To zero the roll axis of a robot's wrist, a fitter presses a pin from a fixed cartridge into a cone on the wrist. This part holds the cartridge. Datum is the front face of the forearm reducer and the roll axis. Two M6 screws enter the face at 83 mm radius, at −75° and −45°; the cartridge has an M10 thread parallel to the axis at x 106, y −82 mm, and is secured by a nut from behind. The reducer ends at 91 mm radius; out to 65 mm its output turns, and stands 15 mm out of the face to carry the wrist. In front, the wrist turns 15 mm away out to 88 mm radius, and a stop blade passes 10 mm away between 90 and 120 mm. A bracket that takes crash loads ends at y −50 mm. Only hand force acts here. 400 a year.

The zero must survive a crash, so this piece stands apart from the loaded bracket, with a 1 mm gap and its own two screws.

With only hand force to bear, a flat plate of S235 is enough: laser-cut, drilled, tapped and blackened. Thickness is bounded from both sides. At 7.94 mm it gives the M10 cartridge about five turns of thread, an M6 head still clears the wrist by 1 mm, and the stop blade clears the plate by 2 mm.

The outline follows the two screws and then reaches out past the reducer's edge to the cartridge, 134 mm from the axis, where the lock nut can be turned from behind. The screw holes are 6.6 mm, so the plate does not return to exactly the same place once it has been taken off. With 0.3 mm of play round each screw, the cartridge can end up to 1.8 mm further round the axis, which is 0.75° at 134 mm. The axis must then be zeroed afresh, and since the new zero can differ from the old one by that much, the taught welds must be checked before work goes on.

The model, in CadQuery:

```python
"""Gauge tab."""

import math
import cadquery as cq

CASE_RING = (166, 12, 6)
CLEAR = {3: 3.4, 4: 4.5, 5: 5.5, 6: 6.6, 8: 9, 10: 11, 16: 17, 20: 22}


def polar(r, angle):
    return r * math.cos(math.radians(angle)), r * math.sin(math.radians(angle))


A4_NOTCH = cq.Vector(-370, 106, -82)
TAB_T, TAB_SCREWS = 7.94, [polar(CASE_RING[0] / 2, angle) for angle in (-75, -45)]
corners = [(8, -77, 6), (53, -51, 6), (84, -51, 10), (119, -72, 10), (119, -95, 12), (14, -90, 6)]

part = cq.Workplane("XY").polyline([(u, v) for u, v, _ in corners]).close().extrude(TAB_T)
for u, v, radius in corners:
    part = part.edges("|Z").edges(cq.selectors.NearestToPointSelector((u, v, TAB_T / 2))).fillet(radius)

result = (
    part.faces(">Z").workplane(origin=(0, 0, 0))
    .pushPoints([(A4_NOTCH.y, A4_NOTCH.z)]).hole(10)
    .faces(">Z").workplane(origin=(0, 0, 0))
    .pushPoints(TAB_SCREWS).hole(CLEAR[6])
)
```
